A mower's deck is raised by two steel cross shafts that rock through about 44°. Each shaft runs in two split bearings under the frame rails. Design the half; two make a bearing.

- Shaft: 30 mm steel bar, its axis 25 mm below a flat steel pad and 25 mm above a clamping strap.
- Pad and strap: 84 mm long across the shaft, 36 mm wide. Two M8 bolts pass through at 58 mm spacing, each in a steel sleeve 14 mm in diameter and 50 mm long that takes the clamping force.
- A crank on the shaft has its face 32.5 mm outboard of the bolts' line. The bearings must also keep the shaft from wandering sideways.
- Load: up to 7 kN per bearing, if the lift stalls against one jammed corner.
- Wet grass, grit, and no greasing.
- 160 a year.

Slow rocking in wet grit with no grease calls for a plain plastic bearing. Acetal takes up little water and slides well on steel. I saw it from strip, then mill the flat back and the half-round seat and drill two holes. A mould would not pay at this number.

Each half is 84 × 24.9 mm, to match the pad and, less 0.1 mm, the height to the shaft. Along the shaft I make it 64 mm, longer than the pad. That spreads 7 kN over 30 × 64 mm, an average of 3.6 MPa, and brings the end face to 0.5 mm from the crank. The four end faces on a shaft then locate it sideways without extra collars.

The seat is 30.2 mm in diameter, which leaves the shaft 0.2 mm of play. The bolt holes are 14.5 mm, loose on the sleeves, so that the steel can carry the clamping force and the plastic isn't squeezed onto the shaft. Two halves of 25 mm would be just as high as the 50 mm sleeves, and strip is sold a little over its size. So I mill the flat back down to a height of 24.9 mm, +0/−0.1 mm, which makes a pair 0.2 to 0.4 mm shorter than its sleeves. The shaft's play up and down then grows to 0.6 mm at most, which does no harm in a slow lift. About 6.6 mm of acetal remains between hole and seat. Upper and lower halves are the same piece.

The model, in FreeCAD:

```python
"""Bearing half. Half of a split plain bearing; the shaft lies along z."""

import FreeCAD as App
import Part
from FreeCAD import Vector

LEFT, RIGHT = 1, -1
SIDES = (LEFT, RIGHT)
LIFT_SHAFT_D = 30
BLOCK = (84, 64, 25)
BLOCK_BOLT_X = 29
BLOCK_SLEEVE_D = 14
BLOCK_GAP = 0.1  # milled off each flat back, so that the bolts clamp the sleeves and not the plastic

length, width, height = BLOCK
part = Part.makeBox(length, height - BLOCK_GAP, width, Vector(-length / 2, 0, -width / 2))
shaft = Part.makeCylinder(LIFT_SHAFT_D / 2 + 0.1, width + 2, Vector(0, 0, -width / 2 - 1))
sleeves = [
    Part.makeCylinder((BLOCK_SLEEVE_D + 0.5) / 2, height + 2, Vector(s * BLOCK_BOLT_X, -1, 0), Vector(0, 1, 0))
    for s in SIDES
]

result = part.cut([shaft] + sleeves)
Part.show(result)
```
